- Rail across the back of a furnace cabinet, between two doors above and two removable panels below.
- Datum: left end, underside, outer face.
- Posts 40 mm deep stand 1,870 mm apart at its ends.
- The doors' lower rims, 18 mm deep from the outer face, run 53 mm above the datum and need a 3 mm gap.
- Two door sensors, M8 × 1 and 60 mm long, look up at these rims from 1.5 mm below. They stand 13 mm behind the outer face at x = 855 and 1,015 mm. Their cables leave downward, and the gap must be adjustable.
- A door mullion of about 2 kg stands on top from x = 901 to 969 mm, a cable plate below from 865 to 1,005.
- The panels, 1.5 mm thick, have 4.5 mm holes 8 mm above the datum at x = 35, 835, 1,035 and 1,835 mm.
- 20 a year.

This rail is lightly loaded; the door sensors and panel screws shape it. It is 40 × 50 × 3 mm S235 box tube, sawn to 1,870 mm, drilled, then welded into the frame, tapped and painted.

The sensors stand upright through the tube, so no bracket is needed. Each passes a 9 mm hole in the lower wall and screws into an M8 × 1 thread in the upper one. One turn moves it 1 mm, which sets the gap to the door. Of its 60 mm, 1.5 stands above the rail and 50 lies within it. That leaves 8.5 mm below, enough for a lock nut against the underside.

Four M4 threads in the outer wall take the panels. The 3 mm wall gives them four turns. They sit 8 mm up, so each hole's edge at 6 mm clears the tube's 4.5 mm corner radius and the screws enter flat metal.

The model, in build123d:

```python
"""Rear deck rail. y runs from the inner face, so the outer face, the brief's datum, lies at y = 40."""

from build123d import *

DEPTH = 980
BOX, RAIL_H, BOX_WALL = 40, 50, 3  # frame tube
FOOT_H = 6
SILL_TOP = FOOT_H + RAIL_H
DECK_Z, CEILING_Z = 456, 2243  # top of the deck rails, underside of the heads
DECK_RAIL_Z, FRAME_TOP = DECK_Z - RAIL_H, CEILING_Z + BOX
INNER_DEPTH = DEPTH - 2 * BOX
CLEAR = {3: 3.4, 4: 4.5, 5: 5.5, 6: 6.6, 8: 9}
STATION_L = 2440
STATION_SPAN = STATION_L - 2 * BOX
BAY = 915  # between stiles; also a cabinet door's opening
COVER_Z = 230
COVER_SCREW = 184
FILTER_Y = 600
FILTER_BOX = 60
FILTER_POST_W = 100
FILTER_BAY_W, FILTER_BAY_H, FILTER_MID_Z = 1090, 836, 1357
HATCH_BAY = 1140
FILTER_ZS = [FILTER_MID_Z + s * (FILTER_BAY_H + FILTER_BOX) / 2 for s in (-1, 1)]
FILTER_LOW, FILTER_HIGH = FILTER_ZS[0] - FILTER_BAY_H / 2, FILTER_ZS[1] + FILTER_BAY_H / 2
FURNACE_X, SCAVENGER_BAY, HEATER_BAY = STATION_L, 220, 2 * BAY + BOX
BAY_X = FURNACE_X + SCAVENGER_BAY + 2 * BOX
HEATER_X, FURNACE_END = BAY_X + HEATER_BAY / 2, BAY_X + HEATER_BAY + BOX
HEATER_RAIL_W = 100
HEATER_RAIL_H = 20
SENSOR_IN = 13
SENSOR_OFF = 80
REAR_PANEL_XS = (-500, 500)
REAR_PANEL_SCREW = 400
REAR_PANEL_SCREW_XS = [x + s * REAR_PANEL_SCREW for x in REAR_PANEL_XS for s in (-1, 1)]
GAS_X, GAS_L = FURNACE_END, 1400
GAS_SPAN, GAS_MULLION_X = GAS_L - 2 * BOX, GAS_X + BOX + BAY
CUT = Mode.SUBTRACT


def both(half):
    return (-half, half)


def bosses(d, axis, span, spots=((0, 0),), mode=Mode.ADD):
    """Cylinders along "x", "y" or "z" over span; spots are the other two coordinates, in the order x, y, z."""
    k, turn = "xyz".index(axis), {"x": (0, 90, 0), "y": (90, 0, 0), "z": (0, 0, 0)}[axis]
    with Locations(*[(*spot[:k], sum(span) / 2, *spot[k:]) for spot in spots]):
        Cylinder(d / 2, abs(span[1] - span[0]), rotation=turn, mode=mode)


def holes(d, axis, span, spots=((0, 0),)):
    bosses(d, axis, span, spots, CUT)


POST_L, UPRIGHT_L = FRAME_TOP - FOOT_H, CEILING_Z - SILL_TOP
MEMBERS = {
    "Corner post": (BOX, BOX, POST_L),
    "Column post": (BOX, BOX, POST_L),
    "Cross sill": (BOX, INNER_DEPTH, RAIL_H),
    "Cross head": (BOX, INNER_DEPTH, BOX),
    "Stile": (BOX, BOX, DECK_RAIL_Z - SILL_TOP),
    "Station sill": (STATION_SPAN, BOX, RAIL_H),
    "Station rear sill": (STATION_SPAN, BOX, RAIL_H),
    "Station deck rail": (STATION_SPAN, BOX, RAIL_H),
    "Station head": (STATION_SPAN, BOX, BOX),
    "Deck bearer": (BOX, FILTER_Y - BOX, RAIL_H),
    "Upright": (BOX, BOX, UPRIGHT_L),
    "Hatch post": (BOX, BOX, UPRIGHT_L),
    "Hatch rail": (HATCH_BAY, BOX, BOX),
    "Filter post": (FILTER_POST_W, FILTER_BOX, UPRIGHT_L),
    "Cable post": (FILTER_POST_W, FILTER_BOX, UPRIGHT_L),
    "Filter mullion": (FILTER_BOX, FILTER_BOX, FILTER_HIGH - FILTER_LOW),
    "Filter rail": (STATION_L - 2 * FILTER_POST_W, FILTER_BOX, FILTER_BOX),
    "Filter transom": (FILTER_BAY_W, FILTER_BOX, FILTER_BOX),
    "Furnace sill": (HEATER_BAY, BOX, RAIL_H),
    "Floor bearer": (HEATER_BAY, BOX, RAIL_H),
    "Furnace deck rail": (HEATER_BAY, BOX, RAIL_H),
    "Rear deck rail": (HEATER_BAY, BOX, RAIL_H),
    "Furnace head": (HEATER_BAY, BOX, BOX),
    "Scavenger rail": (SCAVENGER_BAY, BOX, BOX),
    "Heater rail": (HEATER_RAIL_W, INNER_DEPTH, HEATER_RAIL_H),
    "Gas rail": (GAS_SPAN, BOX, RAIL_H),
    "Gas deck rail": (GAS_SPAN, BOX, RAIL_H),
    "Gas rear rail": (GAS_SPAN, BOX, RAIL_H),
    "Gas head": (GAS_SPAN, BOX, BOX),
}
HIGH_SCREW_UP = COVER_Z + COVER_SCREW - DECK_RAIL_Z
FURNACE_SENSOR_XS, GAS_SENSOR_XS = ([x + s for s in both(SENSOR_OFF)] for x in (HEATER_X, GAS_MULLION_X + BOX / 2))


def box_tube(size, wall=BOX_WALL):
    k = size.index(max(size))
    plane, (w, h) = (Plane.YZ, Plane.ZX, Plane.XY)[k], (size[(k + 1) % 3], size[(k + 2) % 3])
    with BuildSketch(plane) as section:
        with Locations((w / 2, h / 2)):
            RectangleRounded(w, h, 1.5 * wall)
            RectangleRounded(w - 2 * wall, h - 2 * wall, 0.5 * wall, mode=CUT)
    extrude(section.sketch, size[k])


def sensor_rail(name, xs, y):
    box_tube(MEMBERS[name])
    holes(8, "z", (RAIL_H - BOX_WALL, RAIL_H), [(x, y) for x in xs])
    holes(CLEAR[8], "z", (0, BOX_WALL), [(x, y) for x in xs])


with BuildPart() as rail:
    sensor_rail("Rear deck rail", [x - BAY_X for x in FURNACE_SENSOR_XS], BOX - SENSOR_IN)
    holes(4, "y", (BOX - BOX_WALL, BOX), [(HEATER_BAY / 2 + x, HIGH_SCREW_UP) for x in REAR_PANEL_SCREW_XS])

result = rail.part
```
